This part joins the shoulder joint of a robot arm to its elbow joint; we need 1,000 a year. Let z run along it from the root of the lower joint's neck.

- Lower neck: bore 100 mm, outside 110, ending at z 9.
- Upper neck: bore 73, outside 83, from its root at z 302 down to z 294.
- Both have countersunk radial holes for M3 screws 3.4 mm from the root, 24 below from 7.5° and 16 above from 11.25°. A 2 mm dowel stands 2 mm out of each end, at radius 52.5 and 39, both at 90°. Behind the roots the bores run on for 4.3 mm, then widen.

Two covers close round the part. They leave 109 mm across at z 35, 69 at z 151 and 84 at z 270. A 2.5 mm peg on each, at 0° and 180°, ends 32.3 mm from the axis at z 151. Wires with 15 mm plugs pass inside. Bending peaks at 204 N m.

The covers' waist governs. A tube 68 mm across just fits there, and with a 5 mm wall its section modulus is about 14,500 mm³. That gives 204,000 / 14,500 = 14 MPa, so stiffness matters more than strength.

The hollow is about 58 mm wide at the waist, opens to 98 and 71 mm toward the ends and narrows again to 88 and 61 mm in the spigots, so not even a steel core in two halves could be drawn out. The tube is therefore gravity die cast in A356 on a sand core. It stays unpainted, since the covers hide it.

Both spigots are turned, 99.97 and 72.97 mm across, a close fit in the necks. They run 3 mm past the necks' roots, with 0.5 mm lead-ins. Their walls are 6 mm, tapped right through for the M3 screws. The tube's shoulders rest on the necks' ends and have 2.1 mm holes for the dowels. Two blind holes of 2.8 mm, 2 mm deep, take the covers' pegs.

The part in CadQuery (millimetres):

```python
"""Upper arm."""

import cadquery as cq

UPPER_ARM = 418
LARGE_BRANCH, MEDIUM_BRANCH = 64, 52
SEAM_PLAY = 0.03  # H7/h6: the screws close it with a small part of their preload, and the rest carries the arm by friction
LEAD_IN = 0.5
LIP = 3  # LIP is how far a spigot runs past its neck's root
SINK = 6.6  # ISO 14581: the countersink of an M3 screw
DOWEL = 2
UPPER_WAIST = ((35, 114), (62, 105), (90, 94), (118, 85), (150, 80), (195, 82), (240, 87), (270, 89))
UPPER_WALL = 5
SPIGOT_WALL = 6
COVER_ROOM = 6
COVER_PEG_HOLE = 2.8
COVER_PEG_DEPTH = 2
ROOM_ROUNDING = 5


class Seam:
    """A neck that takes the next piece's spigot, with a ring of countersunk screws under a band or cover"""

    def __init__(self, d, neck, bore, screw, count, band):
        self.d, self.neck, self.bore = d, neck, bore
        self.screw, self.count = screw, count
        self.length = band + LIP
        self.through = (neck - bore) / 2 + SPIGOT_WALL + 1.5
        self.dowel_at = (neck + bore) / 4


SHOULDER_SEAM = Seam(d=118, neck=110, bore=100, screw=3, count=24, band=6)
ARM_SEAM = Seam(d=90, neck=83, bore=73, screw=3, count=16, band=5)

length = UPPER_ARM - LARGE_BRANCH - MEDIUM_BRANCH  # between the roots of the two necks
low, high = SHOULDER_SEAM.length, length - ARM_SEAM.length


def seam_holes(seam):
    """The screw holes and the dowel hole of a spigot whose neck's root is at z = 0"""
    screw = cq.Solid.makeCylinder(seam.screw / 2, seam.through, cq.Vector(0, 0, SINK / 2 + 0.1), cq.Vector(-1, 0, 0))
    screws = (
        cq.Workplane("XY")
        .polarArray(seam.neck / 2, 180 / seam.count, 360, seam.count)
        .eachpoint(lambda at: screw.moved(at))
    )
    dowel = cq.Workplane("XY", origin=(0, seam.dowel_at, seam.length)).circle((DOWEL + 0.1) / 2).extrude(3)
    return cq.Workplane(obj=cq.Compound.makeCompound([*screws.vals(), dowel.val()]))


def spigot(seam):
    r = (seam.bore - SEAM_PLAY) / 2
    return (
        cq.Workplane("XZ")
        .polyline([(0, -LIP), (r - LEAD_IN, -LIP), (r, LEAD_IN - LIP), (r, seam.length), (0, seam.length)])
        .close()
        .revolve(360, (0, 0, 0), (0, 1, 0))
    )


def at_high_end(tool):
    return tool.mirror("XY", (0, 0, length / 2))


def on_flank(z, under=0):
    """The radius at z of the outline over the covers, or so far under it"""
    rows = ((0, SHOULDER_SEAM.d), *UPPER_WAIST, (length, ARM_SEAM.d))
    flank = cq.Edge.makeSpline(
        [cq.Vector(d / 2 - under, row, 0) for row, d in rows],
        tangents=[cq.Vector(0, 1, 0), cq.Vector(0, 1, 0)],
    )
    start, end = 0.0, 1.0
    for _ in range(25):
        middle = (start + end) / 2
        if flank.positionAt(middle).y < z:
            start = middle
        else:
            end = middle
    return flank.positionAt(start).x


def link_skin():
    """The cast tube, between its shoulders"""
    points = [(SHOULDER_SEAM.neck / 2, low), *[(d / 2 - COVER_ROOM, z) for z, d in UPPER_WAIST], (ARM_SEAM.neck / 2, high)]
    return (
        cq.Workplane("XZ")
        .spline(points, tangents=[(0, 1), (0, 1)])
        .lineTo(0, high)
        .lineTo(0, low)
        .close()
        .revolve(360, (0, 0, 0), (0, 1, 0))
    )


def flank_rounding(flank, end, straight_to, r):
    """Where on the flank the rounding of its end (0 or 1) begins, and the arc from there to the straight"""
    corner = flank.positionAt(end)
    along = (cq.Vector(*straight_to) - corner).normalized()
    straight_normal = cq.Vector(-abs(along.y), along.x if along.y > 0 else -along.x, 0)

    def place(at):
        tangent = flank.tangentAt(at)
        normal = cq.Vector(-tangent.y, tangent.x, 0).normalized()
        return normal, flank.positionAt(at) + normal * r

    near, far = float(end), abs(end - 0.1)
    for _ in range(40):
        middle = (near + far) / 2
        _, centre = place(middle)
        if (centre - corner).dot(straight_normal) < r:
            near = middle
        else:
            far = middle
    at = (near + far) / 2
    normal, centre = place(at)
    arc = cq.Edge.makeThreePointArc(
        flank.positionAt(at),
        centre - (normal + straight_normal).normalized() * r,
        centre - straight_normal * r,
    )
    return at, arc


def link_room():
    """The hollow of a link from end to end"""
    first, last = SHOULDER_SEAM.bore / 2 - SPIGOT_WALL, ARM_SEAM.bore / 2 - SPIGOT_WALL
    start, end = -LIP, length + LIP
    points = [
        (SHOULDER_SEAM.neck / 2 - UPPER_WALL - 1, low + 10),
        *[(d / 2 - COVER_ROOM - UPPER_WALL, z) for z, d in UPPER_WAIST],
        (ARM_SEAM.neck / 2 - UPPER_WALL - 1, high - 10),
    ]
    flank = cq.Edge.makeSpline([cq.Vector(x, z, 0) for x, z in points])
    low_at, low_arc = flank_rounding(flank, 0, (first, low + 3, 0), ROOM_ROUNDING)
    high_at, high_arc = flank_rounding(flank, 1, (last, high - 3, 0), ROOM_ROUNDING)
    section = (
        cq.Sketch()
        .edge(flank.trim(flank.paramAt(low_at), flank.paramAt(high_at)))
        .edge(high_arc)
        .segment((last, high - 3))
        .segment((last, end))
        .segment((0, end))
        .segment((0, start))
        .segment((first, start))
        .segment((first, low + 3))
        .segment(low_arc.endPoint())
        .edge(low_arc)
        .assemble()
        .vertices(
            cq.selectors.NearestToPointSelector((first, low + 3, 0))
            + cq.selectors.NearestToPointSelector((last, high - 3, 0))
        )
        .fillet(ROOM_ROUNDING)
    )
    return cq.Workplane("XZ").placeSketch(section).revolve(360, (0, 0, 0), (0, 1, 0))


tube = (
    link_skin()
    .union(spigot(SHOULDER_SEAM))
    .union(at_high_end(spigot(ARM_SEAM)))
    .cut(link_room())
    .cut(seam_holes(SHOULDER_SEAM))
    .cut(at_high_end(seam_holes(ARM_SEAM)))
)

# Where the covers' pegs enter the tube
seat = on_flank(length / 2, COVER_ROOM)
bottom = seat - COVER_PEG_DEPTH
peg_hole = (
    cq.Workplane("XY", origin=(0, 0, length / 2))
    .polyline([
        (bottom - 0.3 * COVER_PEG_HOLE, 0),
        (bottom, COVER_PEG_HOLE / 2),
        (seat + 1, COVER_PEG_HOLE / 2),
        (seat + 1, 0),
    ])
    .close()
    .revolve(360, (0, 0, 0), (1, 0, 0))
)
tube = tube.cut(peg_hole).cut(peg_hole.mirror("YZ"))

result = tube
```
